- Holds up to four flexible lines against a flat metal face, so that movement beyond the clamp does not pull on their ends.
- Lines: 3.2 thick, side by side at 4 mm spacing, with soft jackets. One is a suction tube and must stay open.
- Datum: the mounting face, midway between its two M3 threads, which are 23 apart across the lines. The threads take 6 mm of screw.
- The narrowest of the three mounting faces is a plate's edge, 7.94 wide along the lines.
- Three in each robot, 900 a year; in air, flexed day and night.

Four lines at 4 mm spacing take up 3 × 4 + 3.2 = 15.2, so the clamp is a small bridge with a groove 16 wide. The groove is 2.9 deep. Once the bridge is screwed down on the face, each line is squeezed by 0.3, whatever the screws' torque. That grips the jackets and leaves the suction tube open.

Sharp edges at the groove's ends would in time cut the soft jackets that flex against them. So these edges, on the groove's roof and sides, are rounded to a radius of 1. That leaves 6 of the 8 length at full squeeze. The narrowest face ends where the bridge does, and the plate's corners there are drawn sharp. The plate's designer is asked to round them to a radius of 1 as well, where the lines cross them.

The bridge is 8 long along the lines, which covers the narrowest face. It is 31 across and 6 high, with 3.1 of metal over the groove. Two 3.4 holes, 23 apart, leave 1.8 of wall beside the groove. M3 × 12 screws then reach 6 into the threads.

It is milled from 6061 bar. A moulded clip would need a tool that 900 a year does not repay.

The part in FreeCAD (millimetres):

```python
"""Harness clamp. A bridge that squeezes the lines, which run along x, against the face that it is screwed to."""

import FreeCAD as App
import Part
from FreeCAD import Vector

CLEAR = {2.5: 2.9, 3: 3.4, 4: 4.5, 5: 5.5, 6: 6.6}
LINE_D = 3.2
SQUEEZE = 0.3
CLAMP, CLAMP_GROOVE, CLAMP_SCREWS = (8, 31, 6), 16, (-11.5, 11.5)
GROOVE_EDGE = 1                         # radius at both ends of the groove, where the soft jackets flex
THROUGH = 70


clamp = Part.makeBox(*CLAMP, Vector(-CLAMP[0] / 2, -CLAMP[1] / 2, 0))
clamp = clamp.cut(Part.makeBox(CLAMP[0], CLAMP_GROOVE, LINE_D - SQUEEZE, Vector(-CLAMP[0] / 2, -CLAMP_GROOVE / 2, 0)))

# The edges of the groove's roof and sides, at both ends
groove_edges = [
    e for e in clamp.Edges
    if abs(e.CenterOfMass.x) > 1 and abs(e.CenterOfMass.y) < CLAMP_GROOVE / 2 + 1 and e.CenterOfMass.z < LINE_D
]
clamp = clamp.makeFillet(GROOVE_EDGE, groove_edges)

for y in CLAMP_SCREWS:
    clamp = clamp.cut(Part.makeCylinder(CLEAR[3] / 2, THROUGH, Vector(0, y, CLAMP[2]), Vector(0, 0, -1)))

result = clamp
Part.show(result)
```
